Sewing box lid, right-hand side rail. The lid has no knob, so this rail must let a finger get under it.

- The lid is 170 mm deep. The rail stands 16 mm high between the lid's panel and the tray's rim.
- The tray wall below is 10 mm thick and has a finger hollow in its outer face. At the joint line the hollow is about 36 mm wide and 4 mm deep, centred 46 mm in front of the wall's middle. It fades out 4 mm below the joint.
- The front and back rails are 10 mm thick, each with one finger at each end, from 4 to 10 mm below the panel's edge.
- Magnets hold the front of the lid down, so it is lifted near the front.
- The inside face stays plain.

10,000 a year.

A scoop that mirrors the tray's hollow gives the finger its hold. It is centred 46 mm in front of the middle and is about 36 mm wide and 4 mm deep at the lower edge, fading out 4 mm up. With the tray's half, the opening is 8 mm high. A 45 degree cutter routes it along a 55 mm radius, so it has no sharp pocket to collect varnish.

The rail is 10 mm pine, which leaves 6 mm behind the deepest point. The scoop ends about 11 mm before the corner joint.

One notch at each end, 6.1 mm wide, takes the finger of the front or back rail, and the wood on both sides of it closes the corner. The lengthwise grain comes from the planed strip.

The model, in CadQuery:

```python
"""Lid right end, drawn upside down: the panel's side is on z = 0, the edge that meets the tray is up, and the lid's front is toward +x."""

import cadquery as cq

DEPTH = 170
WALL = 10
LID_H = 18
EDGE = 1  # radius of the outer edges; the others are eased by sanding and drawn sharp
FINGER, GLUE_GAP = 6, 0.1
LID_FIRST_FINGER = 4  # the finger at a wall's base is narrower
LIP = 2
SCOOP_Y, SCOOP_DEPTH, SCOOP_R = -46, 4, 55  # finger scoops, half in the top tray and half in the lid
OUTSIDE = "XZ"  # of a wall: x along it, y up from its base


def pair(x):
    return (-x, x)


height = LID_H - LIP
hand = -1

# A wall along x with its outer face on y = 0 and its rim up
blank = (
    cq.Workplane("XY")
    .box(DEPTH, WALL, height, centered=(True, False, False))
    .edges("(|Z and <Y) or (>Z and (not >Y))")
    .fillet(EDGE)
)

notches = (
    cq.Workplane(OUTSIDE)
    .pushPoints([(x, LID_FIRST_FINGER + FINGER / 2) for x in pair(DEPTH / 2)])
    .rect(2 * WALL, FINGER + GLUE_GAP)
    .extrude(-WALL)
)

scoop = cq.Workplane(
    obj=cq.Solid.makeCone(
        SCOOP_R - SCOOP_DEPTH - EDGE,
        SCOOP_R,
        SCOOP_DEPTH + EDGE,
        pnt=cq.Vector(hand * SCOOP_Y, SCOOP_DEPTH - SCOOP_R, height - SCOOP_DEPTH - EDGE),
        dir=cq.Vector(0, 0, 1),
    )
)

result = blank.cut(notches).cut(scoop)
```
